The upper half of a round robot vacuum's body, 353 mm across, meets the lower half 21 mm below the top. Take the centre of the top as origin, y to the rear and z down, in mm. A cover, 279 across and 9 deep, lies in it and opens 105° on 3 mm pins at y 146.5, z 3.6; its arms fill x 8 to 26 on both sides. Two pairs of 6 × 3 magnets hold it, 133.5 from the centre and 17° either side of the front. A bin, 150 × 108 at its rim and centred at y 56.5, lifts out through the shell from z 90. Foam pushes it forward with 11 N and back with 5 N. The suction throat's flange, x ±50 from z 57 to 84, meets it in front, and the fan duct's, x ±65 from z 21 to 87, behind. Ahead of y −28 a moving bumper leaves a radius of 160. Lamps shine through at y −118, from a board at z 19.5 on two 2.2 mm screws at x ±34.5. Five sensor boards, 153 from the centre at 0°, 35° and 68° either side of the front, stand in open grooves with their upper edges at z 29.5. Eight 2.9 mm screws come from below. A lithium battery lies beneath. 100,000 a year.

Over a lithium battery the shell should not feed a fire, so it is moulded in PC-ABS V0, with 3 mm walls.

The cover lies in a round recess of 141 mm radius with its floor at z 9, about 1.5 mm clear all round. A scoop 32 mm wide lets a finger under its front edge. Lugs on both sides of each arm hold the hinge pins at both ends, and slides in the mould form their holes. Pockets under the hinge take the arms' tails, and the pockets' front walls stop the cover at 105°.

The bin slides in a sleeve that is open at the bottom, with 3 mm walls and 0.6° of draft. The foam's net 6 N push it forward onto two narrow rails, so it always stands in the same place.

Ribs stiffen the recess's floor, which has a 54 × 18 mm opening for the lamps. The screws enter cored bosses, so none shows on top.

The model, in build123d:

```python
"""Top shell."""

import math
from functools import cache
from build123d import *

R = 176.5
DECK = 94
SEAM = 21
WALL = 3
UNDER = DECK - WALL
FRONT_R = 159
STEP_Y = -27
WELL_FLOOR = 26
WELL_R = 167
WELL_ANGLES = (-1.5, 181.5, 58, 122)  # a pair at the sides, then the rear pair
GUARD_WELL = (71.5, -7)
WELL_SPIGOT, LAP_ARCS, LAP_H = 0.8, ((-7, 85), (95, 187)), 1.7  # the top shell's bosses enter the wells, and its lip the rim
LARGE, SMALL = (2.9, 2.3, 3.2, 6.2), (2.2, 1.75, 2.4, 4.8)
CROWN_Z, RIM_Z, RECESS_R, RECESS_Z, COVER_R = 4.5, 13.2, 141, 9, 139.4
HINGE_Y, HINGE_Z, HINGE_ARM, KNUCKLE_W, KNUCKLE_R, HINGE_PIN_D, HINGE_PIN_L, TAIL, COVER_SWING = 146.5, 3.6, (8, 26), 8, 3.5, 3, 32, 12, 105
HINGE_END = HINGE_ARM[1] + 0.5 + KNUCKLE_W
FINGER_W, FINGER_ROOM, FINGER_REACH, FINGER_DEPTH = 32, 12, 7, 8  # the scoop at the cover's front: ahead of its rim, and under it
COVER_RIM, CATCH_R, CATCH_ANGLE = RECESS_Z - 0.05, 133.5, 17
BUTTON_Y = -118
LIGHT_WINDOW = (-27, 27, BUTTON_Y - 9, BUTTON_Y + 9)
LIGHT_HOLE_X = 34.5
LIGHT_Z = 19.5
SENSOR_ANGLES, SENSOR_R, SENSOR_STOP = (0, 35, -35, 68, -68), 153, 41.5
IR_BOARD = (12, 21)
BOARD_T = 1.6
BAY = (-44.5, 33.5, -102.5, -77.5)
BAY_X, BAY_Y, BAY_SCREW_X = (BAY[0] + BAY[1]) / 2, (BAY[2] + BAY[3]) / 2, 24.5
BAY_SEAT = 18.4
BAY_CUP_T = 2
THROAT = (-45, 45, 62, 79.8)
BIN = (-74, 74, 3.5, 109.5)
BIN_Z = (14, 89.7)
BIN_R = 8
BIN_DRAFT = 0.6
BIN_WELL, BIN_WELL_WALL = (-75.3, 75.3, 2.2, 112.8), 3
CLIP_W = 10
CLIP_L = 10
AIR_Z = 54
DUCT_EAR = (60, 121.5)
SIDES = (1, -1)


def tan(degrees):
    return math.tan(math.radians(degrees))


def polar(r, degrees):
    return r * math.cos(math.radians(degrees)), r * math.sin(math.radians(degrees))


def paired(*points):
    """All the points, then their twins across the middle plane."""
    return [(side * x, y) for side in SIDES for x, y in points]


def grown(limits, by):
    x0, x1, y0, y1 = limits
    return x0 - by, x1 + by, y0 - by, y1 + by


def centred(width, height):
    return -width / 2, width / 2, -height / 2, height / 2


def outline(points, r=0):
    with BuildSketch() as sketch:
        Polygon(*(points if sum(a[0] * b[1] - a[1] * b[0] for a, b in zip(points, [*points[1:], points[0]])) > 0 else points[::-1]), align=None)
        if r:
            fillet(sketch.vertices(), r)
    return sketch.face()


def rect(limits, r=0):
    x0, x1, y0, y1 = limits
    return outline([(x0, y0), (x1, y0), (x1, y1), (x0, y1)], r)


def sector(r0, r1, a0, a1):
    with BuildSketch() as sketch:
        with BuildLine():
            inner, outer = CenterArc((0, 0), r0, a0, a1 - a0), CenterArc((0, 0), r1, a0, a1 - a0)
            Line(inner @ 0, outer @ 0)
            Line(inner @ 1, outer @ 1)
        make_face()
    return sketch.face()


def prism(face, z0, z1, draft=0.6):
    """The face drawn from z0 to z1. It has its size at z0 and narrows by the draft, or widens if that is negative."""
    if not draft:
        return Solid.extrude(Pos(0, 0, z0) * face, (0, 0, z1 - z0))
    straight = prism(face, z0, z1, 0)
    walls = [f for f in straight.faces() if abs(f.normal_at().Z) < 0.01]
    return straight.draft(walls, Plane((0, 0, z0), z_dir=(0, 0, z1 - z0)), draft)


def block(limits, z0, z1, r=0, draft=0.6):
    return prism(rect(limits, r), z0, z1, draft)


def peg(at, z0, z1, d, draft=0.6):
    """A round of diameter d at z0, which narrows toward z1."""
    base, height = Plane((*at, z0), x_dir=(1, 0, 0), z_dir=(0, 0, z1 - z0)), abs(z1 - z0)
    return Solid.make_cone(d / 2, d / 2 - height * tan(draft), height, base) if draft else Solid.make_cylinder(d / 2, height, base)


def bore(at, z0, z1, d):
    return peg(at, z0, z1, d, 0)


def turned(points, radii=(), arcs=()):
    """A half section (r, z) revolved about Z. radii: (corner, radius); arcs: the points that are an arc's middle."""
    with BuildPart() as solid:
        with BuildSketch(Plane.XZ) as section:
            with BuildLine():
                for k, (a, b) in enumerate(zip(points, [*points[1:], points[0]])):
                    if k in arcs:
                        ThreePointArc(points[k - 1], a, b)
                    elif k + 1 not in arcs:
                        Line(a, b)
            make_face()
            for k, r in radii:
                fillet(section.vertices().sort_by_distance(points[k])[0], r)
        revolve(axis=Axis.Z)
    return solid.part


def cut(*solids):
    add(list(solids), mode=Mode.SUBTRACT)


def both(*solids):
    """Each solid and its mirror image across the middle plane."""
    return [*solids, *(s.mirror(Plane.YZ) for s in solids)]


def bosses(points, tip, root, screw=LARGE, depth=None):
    """Screw bosses from their tips to the wall, each with its cored pilot and a lead-in."""
    major, pilot, _, outside = screw
    way = math.copysign(1, root - tip)
    add([peg(p, tip, root, outside, -0.6) for p in points])
    depth = depth or min(abs(root - tip) - 1, 9 * pilot)
    cut(*(peg(p, tip, tip + way * depth, pilot, 0.55) for p in points))
    cut(*(peg(p, tip, tip + way * 0.5, major + 0.1, 55) for p in points))


WELLS = [polar(WELL_R, a) for a in WELL_ANGLES] + paired(GUARD_WELL)
BAY_SCREWS = [(BAY_X + side * BAY_SCREW_X, BAY_Y) for side in SIDES]  # they hold the front of the top shell
CATCHES = paired(polar(CATCH_R, CATCH_ANGLE - 90))


def set_back(inset, z0, z1, draft):
    """What the bumper takes from the front half, between the seam z0 and the far face z1."""
    with BuildPart() as room:
        add(block((-220, 220, -220, STEP_Y - 0.9 + inset), z0, z1, draft=-draft))
        cut(peg((0, 0), z0, z1, 2 * (FRONT_R + 0.9 - inset), draft))
    return room.part


def crown_z(r):
    return CROWN_Z + (RIM_Z - CROWN_Z) * (r - RECESS_R) / (R - RECESS_R)


def crown(inset):
    return turned([(0, SEAM + bool(inset)), (R - 0.15 - inset, SEAM + bool(inset)), (R - 0.35 - inset, crown_z(R - inset) + inset), (RECESS_R - 3, crown_z(RECESS_R - 3) + inset), (0, crown_z(RECESS_R - 3) + inset)], radii=[(2, 4 - inset)])


SENSOR_PLACES = [Rot(0, 0, a - 90) * Pos(SENSOR_R, 0) for a in SENSOR_ANGLES]


def bin_well(inset):
    """With a pocket in front for the lid's clip."""
    pocket = block(grown((-CLIP_W + 0.5, CLIP_W - 0.5, BIN_WELL[2] - 3.2, BIN_WELL[2] + 5), inset), BIN_Z[0] + CLIP_L + 6 + inset, 0, 1 + inset, -BIN_DRAFT)
    return block(grown(BIN_WELL, inset), UNDER - 3 + (not inset), 0, BIN_R + 1 + inset, -BIN_DRAFT) + pocket


def hinge_pockets(inset):
    """The cover's tails swing down into them, and stop on their front walls just past upright."""
    tip = Vector(0, TAIL, COVER_RIM - HINGE_Z).rotate(Axis.X, COVER_SWING)
    front = HINGE_Y + tip.Y - (HINGE_Z + tip.Z) * tan(1) - 0.02
    return both(block(grown((HINGE_ARM[0] - 0.4, HINGE_ARM[1] + 0.4, front, HINGE_Y + tip.length + 0.5), inset), 0, HINGE_Z + tip.length + 0.4 + inset, 0.5 + inset, 1))


@cache
def top_form(inset):
    """The top shell as a solid, inset from its outer skin."""
    with BuildPart() as form:
        add(crown(inset))
        cut(set_back(inset, SEAM + 2, 0, 1))
        cut(peg((0, 0), 0, RECESS_Z + inset, 2 * (RECESS_R + inset), 1))
        cut(*hinge_pockets(inset))
        cut(block(grown((-FINGER_W / 2, FINGER_W / 2, -COVER_R - FINGER_ROOM, -COVER_R + FINGER_REACH), inset), 0, RECESS_Z + FINGER_DEPTH + inset, 4 + inset, 1))  # for a finger under the cover
    return form.part


def well_notches():
    """Where the throat and the fan duct meet the bin."""
    return [block((THROAT[0] - 7, THROAT[1] + 7, -5, 4), THROAT[2] - 7, DECK, draft=-1), block((-DUCT_EAR[0] - 6.5, DUCT_EAR[0] + 6.5, BIN_WELL[3] - 3, BIN_WELL[3] + 6), AIR_Z - 35, DECK, draft=-1)]


def hinge_hole(side, x, d):
    return Plane.YZ * bore((HINGE_Y, HINGE_Z), side * x, side * 240, d)


def shell_hinge_holes():
    return [hinge_hole(side, HINGE_END - HINGE_PIN_L - 0.3, HINGE_PIN_D - 0.06) for side in SIDES]


def knuckle(x0, x1, y0, z1):
    """A hinge lug, round about the pin and drafted up to z1."""
    with BuildPart() as lug:
        add(block((x0, x1, y0, HINGE_Y + KNUCKLE_R), HINGE_Z - KNUCKLE_R, z1, draft=-0.6))
        fillet(lug.faces().sort_by(Axis.Z)[0].edges().filter_by(Axis.X), KNUCKLE_R - 0.1)
    return lug.part


@cache
def make_top_shell():
    floor = RECESS_Z + WALL
    with BuildPart() as inside:
        add(bin_well(BIN_WELL_WALL))
        cut(*well_notches())
        bosses(WELLS, WELL_FLOOR - WALL + WELL_SPIGOT, 0, depth=9)
        bosses(BAY_SCREWS, BAY_SEAT - BAY_CUP_T, 0, depth=6.3)
        bosses(paired((LIGHT_HOLE_X, BUTTON_Y)), LIGHT_Z, 0, SMALL, 9)
        add([peg(p, 0, RECESS_Z + 4.6, 9.4) for p in CATCHES])
        add([place * block((-0.2, BOARD_T + 0.2, -3, 3), 0, SENSOR_STOP - IR_BOARD[0] - 0.15) for place in SENSOR_PLACES])  # fingers that keep the sensor boards in their grooves
        add([Rot(0, 0, a) * block((WELL_R + 2, R - 1, -0.8, 0.8), 0, SEAM) for a in WELL_ANGLES])
        add([block((-R, R, y - 0.9, y + 0.9), 0, floor + 2.5) for y in (-30, -55)])  # ribs
        add(both(*(block((x - 0.9, x + 0.9, -100, 105), 0, floor + 2.5) for x in (62, 100)), block((BIN_WELL[1], R, 54.1, 55.9), 0, floor + 2.5)))
        add(top_form(WALL / 2) + block(centred(400, 400), SEAM, DECK, draft=0), mode=Mode.INTERSECT)
    with BuildPart() as shell:
        add(top_form(0))
        cut(top_form(WALL))
        add(inside.solids())
        cut(bin_well(0))
        add(both(block((THROAT[1] + 11.3, THROAT[1] + 14.7, BIN_WELL[2] - 2.5, BIN[2] - 0.1), UNDER - 3, floor, draft=BIN_DRAFT)))  # the outlet gasket presses the bin onto these rails
        add([prism(sector(R - WALL - 0.1, R - WALL / 2 - 0.1, a, b), SEAM, SEAM + LAP_H, 8) for a, b in LAP_ARCS])
        add([knuckle(0.5 - HINGE_ARM[0], HINGE_ARM[0] - 0.5, HINGE_Y - KNUCKLE_R, RECESS_Z - 1.6), *both(knuckle(HINGE_END - KNUCKLE_W, HINGE_END, HINGE_Y - KNUCKLE_R, RECESS_Z - 0.8))])  # each pin is held at both ends
        cut(*shell_hinge_holes())
        cut(*(bore(p, 0, RECESS_Z + 3, 6.06) for p in CATCHES), block(LIGHT_WINDOW, RECESS_Z - 1, floor + 1, 8, 0))
    return shell.part


result = make_top_shell()
```
